A lifting column runs on two upright rails through four flanged guide blocks. The distance between the rails varies from frame to frame, so something must fill the gap between each block and the column. The gap is 1 mm nominal, is measured at assembly, and has to be matched within 0.05 mm.

The block's mounting face is 90 mm wide and 70 mm high. Four M8 screws pass through it into the column, 72 mm apart across and 52 mm up. The block lies in a channel 92 mm wide. On one of the two rails, one of its upright sides is pushed hard against the channel's shoulder to set it straight. Nothing may come between the two.

Each block carries up to 6.1 kN. The place is dry and dusty, and the part is too thin to paint. We need 1,200 a year.

A shim has to be exact in thickness and nothing else, so I let the material bring that: stainless shim strip, bought in steps of 0.05 mm and laser-cut. Stainless 304 needs no coating, which would add to the thickness.

It is 88 × 70 mm. That supports the block over nearly its whole face, yet stays 1 mm inside each upright side, so the block meets the shoulder and the shim doesn't. Under 6.1 kN the pressure is only 1 MPa (6,100 / 5,900 mm²), so the thin sheet adds no give worth counting.

Four 9 mm holes on 72 × 52 mm clear the M8 screws. The corners have R3, and the cut edges are tumbled, because a burr would hold the block off by more than the step we are trying to match.

The part in OpenSCAD (millimetres):

```openscad
// Block shim.

$fn = 96;

SHIM_T = 1; // chosen in steps of 0.05 to suit the measured span of the rails
BLOCK_W = 90;
BLOCK_SCREWS = [72, 52];
CLEAR_8 = 9;
eps = 0.01;

// The corners of a rectangle.
module grid(size) {
    for (x = [-1, 1], y = [-1, 1])
        translate([x * size[0] / 2, y * size[1] / 2])
            children();
}

module oblong(length, width, r) {
    offset(r)
        square([length - 2 * r, width - 2 * r], center = true);
}

difference() {
    linear_extrude(SHIM_T)
        oblong(BLOCK_W - 2, 70, 3);

    grid(BLOCK_SCREWS)
        translate([0, 0, -eps])
            cylinder(d = CLEAR_8, h = SHIM_T + 2 * eps);
}
```
